When a cash drawer unlatches, a coil spring throws it open. The spring needs a piece to push through, guided on a fixed pin. Distances run backwards from the latched drawer's rear wall, along the pin's axis.
- The pin is 6 mm across and stands on a pad at 57.3 mm. Its head, 9 across and 1.8 thick, has its underside at 5.8.
- The spring is 25 mm outside and 22 inside, with its fixed end at 60.3. It pushes with 26 N when latched.
- The piece follows the drawer for at least 35 mm, then must stay on the pin with the spring held captive.
- A slammed drawer drives it back by 3.5 mm; it must not hit the pad.
- A steel plate's edge lies 16 mm to one side of the axis.
- It slides 550,000 times, greased, in dry air.
- 50,000 a year.

The piece slides on steel and has a stepped round shape, which points to injection-moulded acetal: it runs well on a pin and needs no machining.

It is a long hat. A flange 28 mm across and 2 mm thick meets the drawer in front and carries the spring behind. The body, 21 mm tapering to 20, runs inside the coils and keeps them straight.

At the far end a 9 mm hub with a 6.25 mm bore rides on the pin. Ahead of it the body is hollow, so the pin's head can run inside. After 38.7 mm the hub reaches the head and stops, which holds piece and spring on the pin.

The total length of 53.5 mm leaves 3.8 mm to the pad, so a 3.5 mm slam just clears. Walls stay near 2 mm all through, and the tapers let the core and the mould release.

The part in FreeCAD (millimetres):

```python
"""Pusher. Slides on the guide pin, whose head runs in its hollow body and keeps the ejection spring captive.

z = 0 is the flange's front face, which meets the drawer's rear wall; backwards is -z.
"""

import math

import FreeCAD as App
import Part
from FreeCAD import Vector

STUD_D = 6
PUSHER_L = 53.5
PUSHER_HUB = 9
PUSHER_D = 28
PUSHER_WALL = 2
EJECT_SPRING = (1.5, 25, 18, 175)


def turned(profile, rounds=()):
    """A body of revolution from (radius, z) corners; rounds are (corner, radius)."""
    points = [Vector(x, 0, z) for x, z in profile]
    ends = [(p, p) for p in points]
    arcs = {}
    for corner, radius in rounds:
        p = points[corner]
        back = (points[corner - 1] - p).normalize()
        ahead = (points[(corner + 1) % len(points)] - p).normalize()
        half_angle = back.getAngle(ahead) / 2
        setback = radius / math.tan(half_angle)
        start, end = p + back * setback, p + ahead * setback
        middle = p + (back + ahead).normalize() * (radius / math.sin(half_angle) - radius)
        arcs[corner] = Part.Arc(start, middle, end).toShape()
        ends[corner] = (start, end)
    edges = []
    for i in range(len(points)):
        edges.append(Part.LineSegment(ends[i - 1][1], ends[i][0]).toShape())
        if i in arcs:
            edges.append(arcs[i])
    half = Part.Face(Part.Wire(edges))
    return half.revolve(Vector(0, 0, 0), Vector(0, 0, 1), 360)


bore, step, r, w = STUD_D / 2 + 0.125, PUSHER_HUB - PUSHER_L, EJECT_SPRING[1] / 2 - EJECT_SPRING[0] - 0.5, PUSHER_WALL

result = turned([(r - w, 0), (PUSHER_D / 2, 0), (PUSHER_D / 2, -w), (r, -w), (r - 0.5, step - w), (5.2, step - w), (5, -PUSHER_L),
                 (bore + 0.1, -PUSHER_L), (bore, step), (r - w - 0.5, step)], [(3, 0.5), (4, 2.5), (5, 0.5), (9, 0.5)])
Part.show(result)
```
